A small robot rolls at the back on a bought ball caster that hangs from a post under its belly. The post and the gap look unfinished, so a cover is needed. Heights are from the table, other positions from the ball's vertical axis, in mm.

- Caster: round housing, 16 diameter, top face at 20; 12 mm ball touching the table.
- Post: 16 diameter, end face at 21.4, with a central 2.5 mm screw that pulls the caster up. A 2.6 mm hole in its end, 4.4 behind the axis, is free for locating. The end is 1.8 thick; its trimmed moulding gate, 4.4 ahead of the axis, may stand up to 0.4 proud.
- Belly above: here it is the battery door, moulded in one with the post; slopes from about 27 high, 13 ahead, to about 40 high, 13 behind.
- Load through the caster: 6 N standing, 16 N when rocked back.
- Stay at least 7 above the table.
- Dusty tables indoors; knocks from cups and books.
- 20,000 a year.

Caster and post leave a gap of 21.4 − 20 = 1.4 mm between their faces. I fill it with the cover's own floor, so the screw that holds the caster clamps the cover too. The floor is then only squeezed by the 16 N and never bent.

A moulded pin, 2.4 mm in diameter, enters the post's free hole and keeps the cover square. Below the floor a 16.2 mm pocket surrounds the caster; above it a shallow socket centres the post.

The outside is a rounded box of 32 × 27 mm with its sole 9 mm above the table. Its upper rim follows the sloping belly with a small gap, so it never props the belly and takes load. Black ABS, injection moulded with a 2 mm wall and 2° of draft, lets it draw downward. The lower edge is well rounded, so it slides off a knock.

CAD program (build123d, mm):

```python
"""Caster pod. Clamped between the door's post and the caster, and clocked by its pin; its rim follows the door."""

import math
from functools import cache
from build123d import *

DRAFT = 0.6  # ribs, bosses and bores
SKIN_DRAFT = 1.5  # shells, at their parting
LIP = 2.0
LARGE = 2.5
SHUT_OFF = 3  # draft of an opening's sides, where the mould's halves meet
BODY_ROWS = [(27, 7, 7, 6, 2.3), (27.7, 19, 21.5, 17, 2.45), (29.2, 31, 37.5, 28, 2.65), (32, 43, 52, 37.5, 2.85), (37.2, 56, 64, 47.5, 2.9),
             (45, 68.5, 72.5, 58, 2.9), (54, 78, 77, 66, 2.7), (65, 85, 79.5, 71.5, 2.45), (82, 87.5, 81.5, 73.5, 2.4),
             (100, 87, 80.5, 73.5, 2.4), (116, 85.2, 78.8, 72, 2.4), (132, 81.9, 75.8, 69.4, 2.35), (148, 76.6, 71, 65.2, 2.3),
             (161, 70, 65.2, 60.5, 2.2), (171, 61.8, 58.5, 55.3, 2.1), (178, 52.5, 51, 49.3, 2.05), (182, 43.5, 43.2, 42.7, 2), (184, 33, 33, 33, 2)]
POD_W, POD_L, POD_CORNER, POD_SOLE, POD_EDGE, POD_WALL, POD_DRAFT = 32, 27, 10, 9, 4.5, 2, 2
CASTER_Y = 41
CASTER_TOP = 20
CASTER_D = 16
POST_D, POST_Z, POST_WALL, POST_PILOT = 16, CASTER_TOP + 1.4, 1.8, 2.5  # the door's hollow post
POST_PIN, POST_GATE = 4.4, -4.4  # in y from the post's middle
DOOR_WALL = 2
PIN_D = 2.4
X = Vector(1, 0, 0)
Z = Vector(0, 0, 1)
CUT = Mode.SUBTRACT


def tan(angle):
    return math.tan(math.radians(angle))


def polar(radius, angle):
    return radius * math.cos(math.radians(angle)), radius * math.sin(math.radians(angle))


def rod(at, way, d, length, draft=0.0):
    """A round post or bore, d across where it starts, that widens by its draft."""
    plane = Plane(at, z_dir=way)
    return Solid.make_cone(d / 2, d / 2 + length * tan(draft), length, plane) if draft else Solid.make_cylinder(d / 2, length, plane)


def rib(plane, x0, x1, y0, y1, length, draft=DRAFT):
    """A rib or pocket that starts as this rectangle and widens by its draft along the plane's normal."""
    grow, wide, high = length * tan(draft), abs(x1 - x0), abs(y1 - y0)
    corner = Plane(plane.from_local_coords((min(x0, x1), max(y0, y1), 0)), x_dir=plane.x_dir, z_dir=-plane.y_dir)
    return Solid.make_wedge(wide, length, high, -grow, -grow, wide + grow, high + grow, corner)


def arch(half, rise, fullness, foot=0.0, draft=0.0):
    """Half an oval from (half, foot) over (0, rise) to (-half, foot), whose sides lean in by the draft."""
    high, lean = rise - foot, tan(draft)
    points = []
    for k in range(13):
        c, s = polar(1, 15 * k)
        r = (abs(c) ** fullness + abs(s) ** fullness) ** (-1 / fullness)
        points.append(Vector((half - lean * abs(high) * r * s) * r * c, foot + high * r * s))
    step = high * math.pi / 12
    return Edge.make_spline(points, [Vector(-lean * abs(step), step), Vector(-lean * abs(step), -step)], parameters=list(range(13)), scale=False)


def inset(rows, wall):
    """Rows (station, three sizes, ...) moved inward, square to the skin."""
    moved = []
    for k, row in enumerate(rows):
        before, after = rows[max(k - 1, 0)], rows[min(k + 1, len(rows) - 1)]
        slopes = [math.atan2(after[i] - before[i], after[0] - before[0]) for i in (1, 2, 3)]
        moved.append((row[0] + wall * sum(map(math.sin, slopes)) / 3, *(row[i + 1] - wall * math.cos(a) for i, a in enumerate(slopes)), *row[4:]))
    return moved


@cache
def body_skin(wall=0.0, half=0):
    """The body, less a wall. half: -1 its front, 1 its back, each reaching a little past the parting."""
    sections = []
    for z, wide, front, back, fullness in inset(BODY_ROWS, wall):
        if half:
            foot = -half * (LIP + 0.5 + wall / 4)
            edges = [arch(wide, back if half > 0 else -front, fullness, foot, SKIN_DRAFT), Edge.make_line((-wide, foot), (wide, foot))]
        else:
            edges = [arch(wide, rise, fullness, 0, SKIN_DRAFT) for rise in (-front, back)]
        sections.append(Pos(0, 0, z) * Wire(edges))
    return Solid.make_loft(sections)


POD = Pos(0, CASTER_Y, 0)


def pod_skin(wall=0.0):
    """The pod, less a wall."""
    with BuildPart() as skin:
        with BuildSketch(Plane.XY.offset(POD_SOLE + wall)):
            RectangleRounded(POD_W - 2 * wall, POD_L - 2 * wall, POD_CORNER - wall)
        extrude(amount=40, taper=-POD_DRAFT)
        fillet(skin.edges().group_by(Axis.Z)[0], POD_EDGE - wall)
    return skin.part


def caster_pocket(wall=0.0):
    return rod((0, 0, CASTER_TOP + wall), -Z, CASTER_D + 0.2 + 2 * wall, CASTER_TOP, DRAFT)


top = POST_Z + POST_PILOT
with BuildPart() as room:
    add(pod_skin(POD_WALL))
    add([rod((0, 0, top), -Z, POST_D + 3.2, top, DRAFT), rib(Plane((0, 0, top - 1), x_dir=X, z_dir=-Z), -POD_W, POD_W, -0.5, 0.5, top)], mode=CUT)
with BuildPart() as pod:
    add(pod_skin())
    add(room.part, mode=CUT)
    add(POD.inverse() * body_skin(-DOOR_WALL - 0.3), mode=CUT)
    add([caster_pocket(), rod((0, 0, POST_Z), Z, POST_D + 0.3, POST_PILOT + 1, SHUT_OFF), rod((0, 0, CASTER_TOP), Z, LARGE + 0.3, 2),
         rod((0, POST_GATE, CASTER_TOP), Z, 3, 2)], mode=CUT)  # under the door's gate
    add(rod((0, POST_PIN, POST_Z), Z, PIN_D, POST_WALL, -SHUT_OFF))

result = pod.part
```
